- Catches a robot's turn when the control fails. A slider with a crash buffer at each end runs in it, until one buffer meets it with 100 kN.
- Datum: turning axis; z = 0 on the reducer's flange; angles from the middle.
- Reducer: flange to radius 285 mm; M16 screws at radius 267, at ±9°, ±27° and ±45°. Its case rises inside, radius 245.
- Slider: radius 315, 61 wide, 43 high, ±12° long, moving ±14.5°. Buffers: 38 mm across, 100 long, each on a chord.
- Cover plate on top, 12.7 mm thick, with M10 screws: five at radius 272, every 18°; nine at radius 358, every 11°.
- Room: radius 376; ±52°; the turning column begins at z 66.
- Oil mist. 400 a year.

The part must survive one hard blow and otherwise just guide a slider. I flame-cut it from S355 plate and mill the way and holes from the top. It needs no casting pattern, and one clamping does the work.

The plate is 50.8 mm thick. With its cover it reaches z 63.5, under the column. The outline spans radii 247 to 372 mm and ±50°.

The way is 62 mm wide and 43.5 mm deep, half a millimetre looser than the slider on each side and above. Its ends lean about 9° out of the radius, so that each buffer, lying on a chord, meets its wall squarely.

At its thin inner end that wall is about 21 mm thick. Half the blow passes there: 50,000 / (21 × 50.8) = 47 MPa in shear.

The M16 heads are sunk beside the way and leave 30 mm of metal under them. The outer wall, 26 mm thick, takes nine of the cover's threads.

CAD program (CadQuery, mm):

```python
"""Stop housing."""

import math
import cadquery as cq

RANGE = {"A1": (-185, 185)}
OVERRUN = 1.5  # from the end of a range to its buffer
PITCH = {10: 1.5}
CLEAR = {16: 17.5}
TAP_DRILL = {10: 8.5}
SINK = {16: 26}  # counterbores


def polar(r, angle):
    return r * math.cos(math.radians(angle)), r * math.sin(math.radians(angle))


def ring(r, count, start=0):
    return [polar(r, start + 360 * k / count) for k in range(count)]


def sector(r, width, half, corner, height, lean=0):
    """A piece of a ring about z, half degrees each way from +x. lean turns its ends about their middles, out of the radius."""
    c, s = polar(r, lean)
    radii = r - width / 2, r + width / 2
    x, y = polar(r, half)
    ends = []
    for at in radii:
        dx, dy = polar(math.sqrt(at**2 - s**2) - c, half + lean)
        ends.append((x + dx, y + dy))
    inner, outer = ends
    return (
        cq.Workplane("XY")
        .moveTo(inner[0], -inner[1])
        .threePointArc((radii[0], 0), inner)
        .lineTo(*outer)
        .threePointArc((radii[1], 0), (outer[0], -outer[1]))
        .close()
        .extrude(height)
        .edges("|Z")
        .fillet(corner)
    )


CONE = {140: 0.18}  # the height of a drill's point, in diameters

A1_BODY = 490
A1_CASE_SPOTS = ring(267, 20, 9)
STOP_R = 315
STOP_HEIGHT = 50.8
STOP_HALF = 50
STOP_CORNER = 12
STOP_SPAN = A1_BODY / 2 + 2, 372  # the inner and the outer radius
STOP_SCREWS, STOP_GRIP = (0, 1, 2, 17, 18, 19), 30  # which of the reducer's screws, and the metal under their heads
SLIDER_W, SLIDER_HALF, SLIDER_HEIGHT, SLIDER_PLAY = 61, 12, 43, 0.5
NOSE_HALF = 4
STOP_BUFFER = (38, 100)
STOP_LEAN = math.degrees(math.asin(STOP_BUFFER[1] / 2 / STOP_R))  # each buffer lies on a chord
SLIDER_TRAVEL = RANGE["A1"][1] + OVERRUN - 180 + 2 * NOSE_HALF
STOP_WAY_DEPTH = SLIDER_HEIGHT + SLIDER_PLAY
STOP_COVER_SPOTS = [
    *(polar(STOP_R - 43, a) for a in range(-36, 37, 18)),
    *(polar(STOP_R + 43, a) for a in range(-44, 45, 11)),
]
THREAD, THREAD_DEPTH = 10, 21

plan = sector(sum(STOP_SPAN) / 2, STOP_SPAN[1] - STOP_SPAN[0], STOP_HALF, STOP_CORNER, STOP_HEIGHT)
way = sector(
    STOP_R,
    SLIDER_W + 2 * SLIDER_PLAY,
    SLIDER_HALF + SLIDER_TRAVEL + 2 * STOP_LEAN,
    8.5,
    STOP_WAY_DEPTH,
    -STOP_LEAN,
).translate((0, 0, STOP_HEIGHT - STOP_WAY_DEPTH))

housing = (
    plan.cut(way)
    .faces(">Z")
    .workplane(origin=(0, 0, 0))
    .pushPoints([A1_CASE_SPOTS[k] for k in STOP_SCREWS])
    .cboreHole(CLEAR[16], SINK[16], STOP_HEIGHT - STOP_GRIP)
)

# The tapped holes for the cover
drill = TAP_DRILL[THREAD]
drilled = THREAD_DEPTH + 2 * PITCH[THREAD]
tapped = (
    cq.Workplane("XZ")
    .polyline(
        [
            (0, -drilled - CONE[140] * drill),
            (drill / 2, -drilled),
            (drill / 2, -THREAD_DEPTH),
            (THREAD / 2, -THREAD_DEPTH),
            (THREAD / 2, 0),
            (0, 0),
        ]
    )
    .close()
    .revolve(360, (0, 0, 0), (0, 1, 0))
    .val()
)
threads = (
    cq.Workplane("XY", origin=(0, 0, STOP_HEIGHT))
    .pushPoints(STOP_COVER_SPOTS)
    .eachpoint(lambda loc: tapped.moved(loc), True)
)

result = housing.cut(threads)
```
